One piston rod has to work two jaws. This part joins the rod to the two drive pins that move them.

Work from the rod's axis and the cross line on which the pins stand. The pins are hardened dowels, 5 mm m6 by 16, with 0.6 end chamfers. They point to opposite sides: looking from the rod toward the pins, the one 3.5 above the axis points right and the one 3.5 below points left. Their tips reach 13.6 from the middle plane, into slides that run along the rod's way, share the side load and keep the block from twisting. The jaws' levers begin 3.6 from that plane on both sides.

The rod's shoulder is 11.5 behind the pin line, with an M4 stud 6 long. When the jaws are shut, the cylinder's face is 5.2 behind the pin line, and only a 10 mm hole is open in it.

At 6 bar each pin is pulled with 150 N along the rod and pressed sideways with up to 950 N. The space is greased but open to dirt. Build rate: 1,200 a year.

The levers leave 7.2 mm of width, so the block is 6.8. The pins need all the grip they can get in that. Each has a blind seat 5.8 deep from its own side, reamed to 4.99 for 0.018 of press. The pin goes down to the flat floor, which sets its reach at 13.6 without a gauge. A 2.5 hole through the floor lets air out and a drift in.

With 950 N on a 5 mm pin and only 1.2 of metal round the seat, aluminium is out. I mill it from pre-hardened 42CrMo4, so nothing distorts after reaming, and blacken it.

The head is 14.4 tall round the pins. It slopes at 45 degrees to a 6.8 square neck, which enters the 10 mm hole when the jaws are shut. The M4 thread in the neck is 7.1 deep, and its drill leaves 1.3 of metal to the pin seats.

The part in OpenSCAD (millimetres):

```openscad
/* Drive block. */

$fn = 96;

EDGE = 0.4;  // broken edges
LEAD_IN = 0.3;
M4 = [4, 0.7, 3.3, 4.5];
PIN_D = 5;
CAM_PRESS = 0.01;
PIN_DRILL_D = 4.8;  // a dowel is pressed down onto the flat floor that the drill leaves
REAM_SHORT = 0.5;
PIN_OFFSET = 3.5;
CAM_PIN_DEPTH = 5.8;
VENT_D = 2.5;
DRIVE_W = 6.8;
DRIVE_R = 3.7;
DRIVE_FRONT = 4;
DRIVE_NECK = 11.5;
DRIVE_CORNER_R = 1.5;
DRIVE_ROOT_R = 2.1;
DRIVE_THREAD = 7.1;
DRIVE_DRILL = 8.2;

eps = 0.01;

function arc(centre, r, from, to) =
    let (steps = ceil($fn * abs(to - from) / 360))
    [for (i = [0:steps]) let (a = from + (to - from) * i / steps) centre + r * [cos(a), sin(a)]];

// Seen along the pins: the head that holds them slopes at 45 degrees to the neck that takes the rod.
function drive_outline(inset = 0) =
    let (
        top = PIN_OFFSET + DRIVE_R,
        shoulder = -DRIVE_R * tan(45 / 2),
        root = shoulder - top + DRIVE_W / 2,
        half = concat(
            arc([DRIVE_FRONT - DRIVE_CORNER_R, top - DRIVE_CORNER_R], DRIVE_CORNER_R - inset, 0, 90),
            arc([0, PIN_OFFSET], DRIVE_R - inset, 90, 135),
            arc([root - DRIVE_ROOT_R * tan(45 / 2), DRIVE_W / 2 + DRIVE_ROOT_R], DRIVE_ROOT_R + inset, -45, -90),
            [[-DRIVE_NECK + inset, DRIVE_W / 2 - inset]]
        )
    )
    concat(half, [for (i = [len(half) - 1:-1:0]) [half[i][0], -half[i][1]]]);

// The outline extruded about z = 0, with a chamfer around both faces.
module drive_body() {
    n = len(drive_outline());
    layers = [
        [-DRIVE_W / 2, EDGE],
        [-DRIVE_W / 2 + EDGE, 0],
        [DRIVE_W / 2 - EDGE, 0],
        [DRIVE_W / 2, EDGE]
    ];
    points = [for (layer = layers) for (p = drive_outline(layer[1])) [p[0], p[1], layer[0]]];
    sides = [
        for (j = [0:2]) for (i = [0:n - 1])
            let (a = j * n + i, b = j * n + (i + 1) % n)
            each [[a, a + n, b + n], [a, b + n, b]]
    ];
    polyhedron(
        points = points,
        faces = concat([[for (i = [0:n - 1]) i]], sides, [[for (i = [n - 1:-1:0]) 3 * n + i]]),
        convexity = 4
    );
}

// A tapped or reamed hole below z = 0, with its lead-in and the flat drilled end under it.
module blind_hole(d, depth, drill_d, drill_depth, lead_in = LEAD_IN) {
    rotate_extrude()
        polygon([
            [0, eps],
            [0, -drill_depth],
            [drill_d / 2, -drill_depth],
            [drill_d / 2, -depth],
            [d / 2, -depth],
            [d / 2, -lead_in],
            [d / 2 + lead_in + eps, eps]
        ]);
}

// A hole from z = 0 down.
module through_hole(d, length) {
    translate([0, 0, -length - eps])
        cylinder(d = d, h = length + 2 * eps);
}

// A reamed hole below z = 0 with a flat floor.
module dowel_hole(d, depth) {
    blind_hole(d, depth - REAM_SHORT, PIN_DRILL_D, depth);
}

difference() {
    rotate([90, 0, 0])
        drive_body();

    // One blind seat from each side, with a hole that vents it and takes a drift
    for (side = [1, -1])
        translate([0, -side * DRIVE_W / 2, side * PIN_OFFSET])
            rotate([side * 90, 0, 0]) {
                dowel_hole(PIN_D - CAM_PRESS, CAM_PIN_DEPTH);
                through_hole(VENT_D, DRIVE_W);
            }

    translate([-DRIVE_NECK, 0, 0])
        rotate([0, -90, 0])
            blind_hole(M4[0], DRIVE_THREAD, M4[2], DRIVE_DRILL);
}
```
